The head of a dough mixer is a closed box over the bowl. This part is its front and near side. x runs rearward from the bowl's axis, y sideways (near side negative), z up from the head's underside.

- Inside: a 304 mm pulley at x 163.5, over whose rim an 8 mm belt must pass, and a motor reaching x 621.
- A lid lies on top at z 150. A deck is welded in at the bottom.
- A second part closes the ring. It meets this one on the far side at x 166 and on the rear face 41.5 mm from the near corner.
- A wire guard pivots at x 270, z 41 in a bush of 16 mm outside diameter. The guard's hubs begin at y ±169.5, with a 1 mm bush flange between.
- Closed, its 8 mm bow lies level at z 41: sides at y ±186, front at x -52, corners cut at 45° from (12, ±186) to (-52, ±122).
- Guard stops, one M6 screw each: (77, 27) on both sides, (308, 74) on the near side.
- 300 a year; wiped wet daily.

Width is squeezed from both sides. The guard's hubs and bush flange put the outer face at y = ±168. With 3 mm sheet the inner face is at 165, which leaves 13 mm beside the pulley for an 8 mm belt.

The front corners are cut at 45° to follow the guard's bow, about 25 mm inside it. A square corner at (-15, 168) would stick out through the bow's slanting side.

The part is one laser-cut strip of mild steel, 150 mm high, with five folds: one square at the rear and four of 45° round the nose. All have a 3 mm inside radius, so one tool set does them. The rear flange of 41.5 mm is long enough to fold.

Stop holes are 6.6 mm and lie clear of the bends. The bush needs a fit, so its hole is reamed to 16 mm. The wall is welded into the head and powder coated with the frame. The bush's hole is plugged meanwhile, since a coat of 0.08 mm would narrow it by 0.16 mm and spoil the fit.

CAD program (CadQuery, mm):

```python
"""Head wall."""

import cadquery as cq

WALL = 3
NOSE = 50
SEAM_SIDE, SEAM_REAR = 130, 40  # butt welds on the far side and the back
HEAD, HEAD_Z, HEAD_H = (-15, 635, 168), 723, 150
PIVOT_X = 270
PIVOT_Z = 764
BOW_D = 8
BUSH_OD = 16
STOP_D = 20
STOPS = [(77, PIVOT_Z - (BOW_D + STOP_D) / 2), (308, 797)]  # down and open, on each side


def corners(plan, inset):
    """The corners of the head, from the near rear one round the nose."""
    front, rear, half, nose = plan[0] + inset, plan[1] - inset, plan[2] - inset, NOSE - inset * (2 - 2**0.5)
    return [(rear, -half), (front + nose, -half), (front, nose - half), (front, half - nose), (front + nose, half), (rear, half)]


def block(plan, inset, radius):
    """The plan as a solid block with rounded upright edges, standing on z = 0."""
    return cq.Workplane("XY").polyline(corners(plan, inset)).close().extrude(HEAD_H).edges("|Z").fillet(radius)


c = corners(HEAD, WALL / 2)
rear_seam, side_seam = c[0][1] + SEAM_REAR, c[4][0] + SEAM_SIDE

# the wall round the nose, open between the two seams
opening = cq.Workplane("XY").box(HEAD[1], 2 * HEAD[2], HEAD_H, centered=False).translate((side_seam, rear_seam, 0))
wall = block(HEAD, 0, 2 * WALL).cut(block(HEAD, WALL, WALL)).cut(opening)

for d, places in ((6.6, STOPS), (BUSH_OD, [(PIVOT_X, PIVOT_Z)])):
    holes = (
        cq.Workplane("XZ")
        .pushPoints([(x, z - HEAD_Z) for x, z in places])
        .circle(d / 2)
        .extrude(2 * HEAD[2], both=True)
    )
    wall = wall.cut(holes)

result = wall
```
